A floor-standing rotary table has a welded A-frame housing, 525 mm long. This is its side wall on the operator's side, which stiffens the frame and carries equipment. Twelve a year.

- It covers the edges of two end walls. Measured from the housing's centreline and the floor, those edges run from (480, 65) straight up to (480, 377), turn with a 50 mm radius, and lean in to (273, 902).
- A level top plate lies on it at 902, a base plate under it at 65; two gussets are welded against it below the knee.
- On the slope, measured back from the front end and down from the top edge: a junction box on M6 screws at 293 and 493 by 192 and 523; an air regulator on M6 at (89, 147) and (115, 119); a data plate on M3, 154 × 158 about (334, 90); labels on M3, 65 × 31 about (477, 28), (98, 55) and (94, 270).
- A tube clip's M5 screw enters the front end, 365 above the floor and 492 from the centreline.
- Chips and coolant outside.

The wall has to follow a kinked edge and join everything round it by welding, so I make it from one 25 mm S235 plate, cut out and bent once. Two flat plates would put a 525 mm weld along the knee. The inside radius of 50 mm is twice the thickness and matches the end walls' corners.

After bending, the square-cut top edge leans with the slope, so it is milled level to carry the top plate. The lower edge stays square on the base.

All threads are blind. M6 is 13 mm deep with 2 mm of drill run-out, which leaves 10 mm of plate behind it, so coolant cannot get through. The holes on the slope are drilled from a template, which is simpler than setting up a leaning face. The clip's M5 sits in the middle of the plate's front end. The outer edges at both ends are broken by 0.5 mm, because hands meet them.

The part in build123d (millimetres):

```python
"""Near side wall."""

from math import cos, radians, tan
from build123d import *

LENGTH = 525  # from the front face at x = 0 rearward
BASE_TOP = 65
FOOT_HALF, TOP_HALF = 505, 300
EAVE_Z = 902
LEAN = 21.5
EDGE_BREAK = 0.5
KNEE_Z = EAVE_Z - (FOOT_HALF - TOP_HALF) / tan(radians(LEAN))
SIDE_T = 25
SIDE_BEND = 50
BOX_AT = (-393, -357.5)
BOX_H = 305
BOX_BOLTS = [(a * 100, b * (BOX_H / 2 + 13)) for a in (-1, 1) for b in (-1, 1)]
DATA_AT, DATA_W, DATA_H = (-334, -90), 168, 172
LABEL_AT, LABEL_W, LABEL_H = [(-477, -28), (-98, -55), (-94, -270)], 74, 40
REGULATOR_AT = (-102, -133, 40)
REGULATOR_BOLTS = [(13, -14), (-13, 14)]
SUPPLY_Y = -509
SUPPLY_Z = 45
G18, G14, G38, G12, G34 = 9.73, 13.16, 16.66, 20.96, 26.44  # ISO 228
PITCH = {3: 0.5, 4: 0.7, 5: 0.8, 6: 1, 8: 1.25, 10: 1.5, 12: 1.75, 16: 2, 20: 2.5, 24: 3, 30: 3.5, G18: 0.907, G14: 1.337, G38: 1.337, G12: 1.814, G34: 1.814}
THREAD_L = {3: 7, 5: 11, 6: 13, 8: 17, 10: 20, 12: 24, 16: 28, 24: 38}  # usual depth of blind threads; from M12 on they take the shank of a DIN 580 eye
PX = (1, 0, 0)
NX = (-1, 0, 0)
PY = (0, 1, 0)
UP = (0, 0, 1)
DOWN = (0, 0, -1)
STANDING = (Align.CENTER, Align.CENTER, Align.MIN)
CUT = Mode.SUBTRACT


def place(origin, z_dir=UP, x_dir=None):
    return Location(Plane(origin=origin, x_dir=x_dir or (PY if abs(z_dir[0]) > 0.9 else PX), z_dir=z_dir))


def point(frame, *at):
    return tuple((frame * Pos(*at)).position)


def way(frame, *direction):
    return tuple((frame * Pos(*direction)).position - frame.position)


WALL = Location((0, -TOP_HALF, EAVE_Z), (90 - LEAN, 0, 0))
BOX = WALL * Pos(*BOX_AT)
DATA_BOLTS = [(a * (DATA_W / 2 - 7), b * (DATA_H / 2 - 7)) for a in (-1, 1) for b in (-1, 1)]
LABEL_BOLTS = [(a * (LABEL_W / 2 - 4.5), b * (LABEL_H / 2 - 4.5)) for a in (-1, 1) for b in (-1, 1)]
LABEL_THREADS = [(x + dx, s + ds) for x, s in LABEL_AT for dx, ds in LABEL_BOLTS]
CLIP_REACH = 17
CLIPS = [place((0, y, SUPPLY_Z), PX, DOWN) for y in (-449, 300)] + [place((0, SUPPLY_Y, 365), PX)]


def outline_on(plane, corners):
    """A polygon; a third number rounds that corner."""
    with BuildSketch(plane, mode=Mode.PRIVATE) as outline:
        Polygon(*[c[:2] for c in corners], align=None)
        for c in corners:
            if len(c) > 2:
                fillet(outline.vertices().sort_by_distance((*c[:2], 0))[0], c[2])
    return outline.sketch


def slab(corners, start, end, plane=Plane.XY, mode=Mode.ADD):
    """Extrudes an outline between two heights over a plane."""
    extrude(outline_on(plane.offset(start), corners), end - start, dir=plane.z_dir, mode=mode)


def rod(points, along, d, length, mode=Mode.ADD):
    with Locations(*[place(p, along) for p in points]):
        Cylinder(d / 2, length, align=STANDING, mode=mode)


def drill(points, along, d, depth):
    rod(points, along, d, depth, CUT)


def tap(points, along, d, depth):
    """Blind threads, drilled two pitches deeper."""
    drill(points, along, d, depth)
    drill(points, along, round(d - PITCH[d], 1), depth + 2 * PITCH[d])


SIDE_IN = FOOT_HALF - SIDE_T
EAVE_IN = TOP_HALF - SIDE_T / cos(radians(LEAN))
KNEE_IN = KNEE_Z - SIDE_T * tan(radians(LEAN / 2))
SIDE_OUTLINE = [(FOOT_HALF, BASE_TOP), (FOOT_HALF, KNEE_Z, SIDE_BEND + SIDE_T), (TOP_HALF, EAVE_Z), (EAVE_IN, EAVE_Z), (SIDE_IN, KNEE_IN, SIDE_BEND), (SIDE_IN, BASE_TOP)]


def side_plate(piece, side):
    slab([(side * y, *rest) for y, *rest in SIDE_OUTLINE], -LENGTH, 0, Plane.YZ)
    outside = piece.faces().filter_by(lambda face: side * face.normal_at().Y > 0.5)
    chamfer(outside.edges().filter_by(Axis.X, reverse=True), EDGE_BREAK)


with BuildPart() as piece:
    side_plate(piece, -1)
    tap([point(BOX, *at, 0) for at in BOX_BOLTS], way(WALL, *DOWN), 6, THREAD_L[6])
    tap([point(WALL * Pos(*REGULATOR_AT[:2]), *at, 0) for at in REGULATOR_BOLTS], way(WALL, *DOWN), 6, THREAD_L[6])
    tap([point(WALL * Pos(*DATA_AT), *at, 0) for at in DATA_BOLTS], way(WALL, *DOWN), 3, THREAD_L[3])
    tap([point(WALL, *at, 0) for at in LABEL_THREADS], way(WALL, *DOWN), 3, THREAD_L[3])
    tap([point(CLIPS[2], CLIP_REACH, 0, 0)], NX, 5, THREAD_L[5])

result = piece.part
```
